The robot's power units should be wired on the bench and dropped into the hull as one. Design what they sit on.

All positions are x, y from the machine's middle, y forward. Units have 4 mm feet for M5 × 10 screws, fore and aft of centre by the last figure:
- two motor drivers, (±45, −450), 82
- contactor, (−45, −295), 35
- main fuse, (45, −295), 42
- branch fuse, (8, −295), 32
- converter, (0, −180), 57

They weigh 3.4 kg together; drivers and converter give off heat. Two bars at x ±70, 30 wide, stand 12 mm above the floor, with M8 threads at y −538 and −90. Gearboxes leave 198 mm between them; stern plugs reach y −625 and a cross wall stands at −40. Jolts reach 3 g. Sixty a year, in a dry hull.

A flat plate does the whole job, since the bars already hold it clear of the floor. It is 184 × 470 mm, which leaves 7 mm to the gearbox on each side and room at both ends.

I choose 5 mm 6061, laser cut. Aluminium spreads the heat of drivers and converter, and 5 mm gives six turns of M5 thread, so no nuts are needed underneath. The 10 mm screws pass 4 mm feet and stand out 1 mm below. No M5 hole lies over a bar, so they touch nothing.

Twelve holes are tapped M5 in a jig. Four plain 9 mm holes take the M8 screws into the bars, and undoing those frees the whole unit. At 3 g the load is only 3.4 × 9.81 × 3 = 100 N. The plate stays bare, being in the dry; its corners are rounded to 8 mm.

The part in build123d (millimetres):

```python
"""Power tray."""

from functools import cache
from build123d import *

CLEAR = {3: 3.4, 4: 4.5, 5: 5.5, 6: 6.6, 8: 9, 10: 11, 12: 13.5}
RAIL_X = 70
TRAY, TRAY_Y, TRAY_T, TRAY_SCREWS = (184, 470), -313, 5, (-538, -90)
TRAY_UNITS = {  # places, size, distance of the two screws from the middle
    "Traction driver": ([(-45, -450), (45, -450)], (80, 150, 55), 82),
    "Contactor": ([(-45, -295)], (56, 56, 62), 35),
    "Main fuse": ([(45, -295)], (34, 70, 36), 42),
    "Branch fuse": ([(8, -295)], (24, 50, 30), 32),
    "Converter": ([(0, -180)], (110, 100, 42), 57),
}


@cache
def make_power_tray():
    with BuildPart() as tray:
        with BuildSketch():
            with Locations((0, TRAY_Y)):
                RectangleRounded(*TRAY, 8)
            with Locations(*[(s * RAIL_X, y) for s in (-1, 1) for y in TRAY_SCREWS]):
                Circle(CLEAR[8] / 2, mode=Mode.SUBTRACT)
            with Locations(*[(x, y + s * reach) for spots, _, reach in TRAY_UNITS.values() for x, y in spots for s in (-1, 1)]):
                Circle(5 / 2, mode=Mode.SUBTRACT)
        extrude(amount=TRAY_T)
    return tray.part


result = make_power_tray()
```
